A carrier for the electronics of a floating bottle beacon. It slides in through the neck.

Datum: x from the bottle's base, y sideways, z up from the axis.

- Neck bore 53 mm: everything rigid must pass.
- Base end: a foam pad, 20 × 12 mm, centred at z −12, meets it at x 15.5.
- Foam seats from x 17 to 57: slot 40 mm wide, z −14 to −2, open below it 30 mm wide to z −33, and above it 28 mm wide. The carrier pushes them toward the base and enters blind, perhaps 7 mm low.
- Neck end, x 187: a bulkhead, located sideways and held by M3 screws at y ±16.5, z −9.5.
- Circuit board above, underside at z 1: M2.5 screws at x 87 and 139.5 (y ±15) and x 173 (y ±9).
- Cell holder below, 77 × 21 mm, centred at x 94; wires pass between it and the board.
- Desiccant sachet, 22 × 20 mm, tied on top at x 36. Leak probe glued under the neck end at z −23, its wires tied below at x 155.
- End fall: 800 N at z −12.
- 20 a year, no moulds.

I print it in PETG, deck down, so walls and bosses rise without support and an end fall loads it along the layers.

The section is an inverted channel: a 2 mm deck, 42 mm wide, with skirts 4 mm thick down to z −14. Its lower corners lie 25.2 mm from the axis, inside the 26.5 mm bore. If the skirts alone take 800 N, they see 8 MPa direct and 17 MPa from the 4 mm offset, 25 MPa in all.

Toward the base the skirts thicken to 6 mm runners for the foam. The nose narrows from 42 to 22 mm and the runners' underside rises 7 mm, so a low tray climbs into its seat. Two fences at x 57 push the foam home.

Runners alone are too weak for the end fall. Just behind the nose, at x 21.5, they leave only the deck and 3 mm of their own height, centred 8.3 mm above the pad's middle: 800 N gives 9 MPa direct and 146 MPa from the offset, and PETG yields near 50 MPa. So a 4 mm web runs along the inside of each runner, down to z −14, from the nose to x 36. The section's centre is then 5.7 mm above the pad's middle: 5 MPa direct and 18 MPa from the offset, 23 MPa in all. The webs stay within the foam's 30 mm opening, so a low tray still climbs.

A 7 mm end wall takes the M3 inserts, and two tongues locate the bulkhead. Six bosses take M2.5 inserts. Left round, the two at x 87 stand exactly 21 mm apart and give the cell holder no play, so they are cut flat at y ±10.8. That frees 0.3 mm on each side and leaves 2.45 mm of wall at the inserts. Ribs stop the cell holder sliding, and slots take its cable ties. Windows in the deck pass wires and save weight.

CAD program (FreeCAD, mm):

```python
"""Tray."""

import FreeCAD as App
import Part
from FreeCAD import Vector

WALL = 2
PUSH_UP = 3
BORE_R = 26.5
FLOOR_X = PUSH_UP + WALL  # inner face of the base
M3_INSERT = 4
M25_INSERT = 3.5
PLAY = 0.3  # between printed pieces that slide
BUMPER_T = 12
BUMPER_SQUEEZE = 1.5
TRAY_X, TRAY_END_X, TRAY_W = FLOOR_X + BUMPER_T - BUMPER_SQUEEZE, 187, 42
DECK_Z, DECK_T = -2, 2
SKIRT_Z, SKIRT_T = -14, 4  # the skirts carry the cell in a fall on the side or on the end
NOSE_L, NOSE_W, NOSE_Z, NOSE_SLOPE = 6, 22, -18, 4
TAPER_X, RAMP_X, RAMP_H = 30, 34, 7  # the nose widens and the runners fall, to find the foam
WEB_T, WEB_END_X = 4, 36  # webs inside the runners carry an end fall from the nose past the ramp
RUNNER_W = 6
FENCE_T = 3  # two fences push the foam supports home
PASS_R = BORE_R - 1.1  # all that passes through the neck lies within this circle
END_T, END_Z, END_FOOT_W = 7, -23, 16
TONGUE_L, TONGUE_W, TONGUE_H, TONGUE_Y = 3, 6, 3, 16.5
BOSS_D, BOSS_H = 9, 4
HOLDER_RIB = (5, 16, 3)  # at each end of the cell holder: thickness, width, height
WIRE_WINDOW = (70, 14.5, 13, 8)  # x, y, length, width
LEAK_WINDOW = (124, 14.5, 8, 7)
LIGHTENING = ((67, -3, 16, 18), (97, 0, 24, 16), (125, 0, 12, 14), (164, 0, 7, 16))
UNDER_Z = DECK_Z - DECK_T
FOAM_END_X = 57
POST_X = 139.5
BULKHEAD_SCREWS = [(side * TONGUE_Y, -9.5) for side in (-1, 1)]
BOARD_SCREWS = [(x, side * y) for x, y in ((87, 15), (173, 9)) for side in (-1, 1)]
POST_SCREWS = [(POST_X, side * 15) for side in (-1, 1)]
BOARD_HOLES = BOARD_SCREWS + POST_SCREWS
CELL_X = 94
HOLDER_L = 77
HOLDER_W = 21
SACHET_X = 36
SACHET_L = 22
TIE_T = 1.2
TIE_SLOT = (4.2, 2)
CELL_TIE_X = (80, 114)
HARNESS_TIE_AT = (155, 0)
HARNESS_TIE_W = 4.4


def prism(points, direction):
    """A closed outline of straight lines, extruded."""
    return Part.Face(Part.makePolygon([*points, points[0]])).extrude(direction)


def plan_prism(outline, top, bottom):
    """An outline in plan, extruded down from top to bottom."""
    return prism([Vector(x, y, top) for x, y in outline], Vector(0, 0, bottom - top))


def side_prism(outline):
    """An outline in side view, extruded across more than the tray's width."""
    return prism([Vector(x, -TRAY_W, z) for x, z in outline], Vector(0, 2 * TRAY_W, 0))


def both_sides(half):
    """A plan outline, symmetric about the x axis, from its half at +y."""
    return [*[(x, -y) for x, y in half], *reversed(half)]


def mirrored(half):
    """A symmetric outline from its right half."""
    return [*half, *[(-y, z) for y, z in reversed(half)]]


def hanging_box(x, y, top, length, width, height):
    """A box centred on x and y that hangs from top."""
    return Part.makeBox(length, width, height, Vector(x - length / 2, y - width / 2, top - height))


def window(x, y, length, width):
    """A cutter through the deck with rounded corners."""
    box = hanging_box(x, y, DECK_Z, length, width, DECK_T)
    return box.makeFillet(1.5, [e for e in box.Edges if e.BoundBox.ZLength > DECK_T / 2])


def tie_slots():
    """Places and turns of the tray's slots for four cable ties."""
    straight, turned = App.Rotation(), App.Rotation(Vector(0, 0, 1), 90)
    cell = [App.Placement(Vector(x, side * (HOLDER_W + TIE_T) / 2, 0), straight) for x in CELL_TIE_X for side in (-1, 1)]
    harness = [App.Placement(Vector(HARNESS_TIE_AT[0], HARNESS_TIE_AT[1] + side * (HARNESS_TIE_W + TIE_T) / 2, 0), straight)
               for side in (-1, 1)]
    sachet = [App.Placement(Vector(SACHET_X + side * (SACHET_L + TIE_T) / 2, 0, 0), turned) for side in (-1, 1)]
    return cell + harness + sachet


runner_y, skirt_y = TRAY_W / 2 - RUNNER_W, TRAY_W / 2 - SKIRT_T

# deck and skirts, drawn in at the nose
plan = [(TRAY_X, NOSE_W / 2), (TAPER_X, TRAY_W / 2), (TRAY_END_X, TRAY_W / 2)]
tray = plan_prism(both_sides(plan), DECK_Z, SKIRT_Z)

# fences, as large as the neck lets pass
neck = Part.makeCylinder(PASS_R, FENCE_T, Vector(FOAM_END_X, 0, 0), Vector(1, 0, 0))
fence_w = BORE_R - runner_y
fences = [neck.common(hanging_box(FOAM_END_X + FENCE_T / 2, side * (runner_y + fence_w / 2), DECK_Z, FENCE_T, fence_w, BORE_R))
          for side in (-1, 1)]
tray = tray.fuse(fences).removeSplitter()

# the hollow leaves runners to lie in the foam, and the skirts
hollow = [(TRAY_X + NOSE_L, NOSE_W / 2), (TAPER_X, runner_y), (FOAM_END_X + FENCE_T, runner_y), (FOAM_END_X + RUNNER_W, skirt_y),
          (TRAY_END_X - END_T, skirt_y)]
tray = tray.cut(plan_prism(both_sides(hollow), UNDER_Z, UNDER_Z + SKIRT_Z))

# the ramp lifts the runners onto the foam's ledges if the tray comes in low
tray = tray.cut(side_prism([(TRAY_X, SKIRT_Z), (RAMP_X, SKIRT_Z), (TRAY_X + NOSE_L, SKIRT_Z + RAMP_H), (TRAY_X, SKIRT_Z + RAMP_H)]))
nose = Part.makeBox(NOSE_L, NOSE_W, DECK_Z - NOSE_Z, Vector(TRAY_X, -NOSE_W / 2, NOSE_Z))
tray = tray.fuse(nose).removeSplitter()
tray = tray.cut(side_prism([(TRAY_X, DECK_Z), (TRAY_X, DECK_Z - NOSE_SLOPE), (TRAY_X + NOSE_SLOPE, DECK_Z)]))

# webs along the runners' inner faces, within the foam's opening
web = [*hollow[:2], (WEB_END_X, runner_y)]
webs = [plan_prism([*[(x, side * y) for x, y in web], *[(x, side * (y - WEB_T)) for x, y in reversed(web)]], UNDER_Z, SKIRT_Z)
        for side in (-1, 1)]
tray = tray.fuse(webs).removeSplitter()

# end wall, and the tongues that locate and clock the bulkhead
end = mirrored([(END_FOOT_W / 2, END_Z), (TRAY_W / 2, SKIRT_Z), (TRAY_W / 2, DECK_Z)])
end_wall = prism([Vector(TRAY_END_X - END_T, y, z) for y, z in end], Vector(END_T, 0, 0))
tray = tray.fuse(end_wall).removeSplitter()
tongue = [(0, -TONGUE_W / 2), (TONGUE_L - 1, -TONGUE_W / 2), (TONGUE_L, 1 - TONGUE_W / 2),
          (TONGUE_L, TONGUE_W / 2 - 1), (TONGUE_L - 1, TONGUE_W / 2), (0, TONGUE_W / 2)]
tongues = [plan_prism([(TRAY_END_X + x, side * TONGUE_Y + y) for x, y in tongue], DECK_Z, DECK_Z - TONGUE_H) for side in (-1, 1)]
tray = tray.fuse(tongues).removeSplitter()

# ribs that keep the cell holder from sliding
ribs = [hanging_box(CELL_X + side * ((HOLDER_L + HOLDER_RIB[0]) / 2 + PLAY), 0, UNDER_Z, *HOLDER_RIB) for side in (-1, 1)]
# seats of the heat-set inserts
bosses = [Part.makeCylinder(BOSS_D / 2, BOSS_H, Vector(x, y, UNDER_Z - BOSS_H)) for x, y in BOARD_HOLES]
tray = tray.fuse(ribs + bosses).removeSplitter()
# flats on the two beside the cell holder give it play
tray = tray.cut(hanging_box(CELL_X, 0, UNDER_Z, HOLDER_L, HOLDER_W + 2 * PLAY, 2 * BOSS_H))
holes = [Part.makeCylinder(M25_INSERT / 2, DECK_T + BOSS_H, Vector(x, y, UNDER_Z - BOSS_H)) for x, y in BOARD_HOLES]
holes += [Part.makeCylinder(M3_INSERT / 2, END_T, Vector(TRAY_END_X - END_T, y, z), Vector(1, 0, 0)) for y, z in BULKHEAD_SCREWS]
tray = tray.cut(holes)

# ways for wires, which end at the skirt, slots for ties, and windows that save weight
openings = []
for x, y, long, wide in (WIRE_WINDOW, LEAK_WINDOW):
    reach = skirt_y - y + wide / 2
    openings.append(window(x, skirt_y - reach / 2, long, reach))
for x, y, long, wide in LIGHTENING:
    openings.append(window(x, y, long, wide))
slot = hanging_box(0, 0, DECK_Z, *TIE_SLOT, DECK_T)
openings += [slot.transformed(place.toMatrix()) for place in tie_slots()]
tray = tray.cut(openings)

result = tray.removeSplitter()
Part.show(result)
```
